The axle carries a track's drive sprocket and takes its torque from a gear. Positions are along the axis from the sprocket's middle.

- Sprocket: 12 mm bore, from -12.5 to 5.5, pressed on, with a 4 x 4 x 10 key.
- Ball bearings 8 x 16 x 5: one from 10.5 to 15.5, which can be backed for pressing; one from -23 to -18, in a blind seat of a side plate that is pushed on later, by hand.
- Lip seals for a 10 mm shaft, from 6 to 10 and from -17.5 to -13.5. Gritty water reaches both.
- Gear: 8 mm bore, teeth from 17.6 to 22.6, with a 2 x 2 x 6 key. It slides on by hand past the first bearing, until its hub, which starts at 15.5, meets that bearing's inner ring; retaining compound then holds it there. A cover stands at 22.9.
- Torque: 1.8 N m rated, 2.6 N m peak, both ways.
- 120 a year.

Grit under the seal lips decides the material. I turn the axle from 420 stainless, harden it to 50 HRC and grind the seats.

The sprocket's seat is 12.02 mm, for a press fit. Each side steps down to 10 mm for a seal, then to 8 mm for a bearing. The bearing that can be backed gets a journal of 8.006 mm. The one in the blind seat gets 7.98 mm, so it slides on and is set with retaining compound. The shoulder there stops 0.3 mm short of the inner ring, so the side plate's screws cannot squeeze the balls and the other bearing alone places the axle.

Beyond the first bearing the shaft drops to 7.97 mm for the gear. This is the weakest section. With its 1.2 mm keyway I count it as 6.8 mm round: 16 x 2,600 / (π x 6.8³) = 42 MPa at peak torque.

The part in CadQuery (millimetres):

```python
"""Drive axle."""

import cadquery as cq

LEAD_IN = 0.3
PRESS = 0.02
FIT = 0.006
SLIP = 0.02  # off a journal whose inner ring no anvil can back: it slides in by hand, with retaining compound
WHEEL_HALF = 12.5
GEAR_Z = 17.6
GEAR_WIDTH = 5
AXLE_BEARINGS = (-23, 10.5)
SEAL_BOSS = 6
END_ROOM = 0.3  # between a shaft's shoulder and the side plate's bearing, so that the housing's bearing alone places the shaft
GEAR_SEAT = 7.97

KEY_PLACES = {4: (-3.5, 10, 3.5), 2: (GEAR_Z + 1.5, 6, 2.8)}  # width: middle, length, floor of the keyway


def make_drive_axle():
    (first, second), end, r, journal = AXLE_BEARINGS, GEAR_Z + GEAR_WIDTH, 6 + PRESS / 2, 4 + FIT / 2
    slip_journal, shoulder = 4 - SLIP / 2, first + 5 + END_ROOM
    seat_end = SEAL_BOSS - 0.5
    axle = (
        cq.Workplane("XZ")
        .polyline([
            (0, first),
            (slip_journal - LEAD_IN, first), (slip_journal, first + LEAD_IN),
            (slip_journal, shoulder),
            (5 - 0.4, shoulder), (5, shoulder + 0.4),
            (5, -WHEEL_HALF),
            (r - LEAD_IN, -WHEEL_HALF), (r, -WHEEL_HALF + LEAD_IN),
            (r, seat_end - LEAD_IN), (r - LEAD_IN, seat_end),
            (5, seat_end),
            (5, second - 0.4), (5 - 0.4, second),
            (journal, second),
            (journal, second + 4.5),
            (GEAR_SEAT / 2, second + 5),
            (GEAR_SEAT / 2, end - 0.2), (GEAR_SEAT / 2 - 0.2, end),
            (0, end),
        ])
        .close()
        .revolve(360, (0, 0), (0, 1))
    )
    for width, (middle, length, floor) in KEY_PLACES.items():
        keyway = (
            cq.Workplane("YZ", origin=(floor, 0, middle))
            .slot2D(length, width, 90)
            .extrude(4)
        )
        axle = axle.cut(keyway)
    return axle


result = make_drive_axle()
```
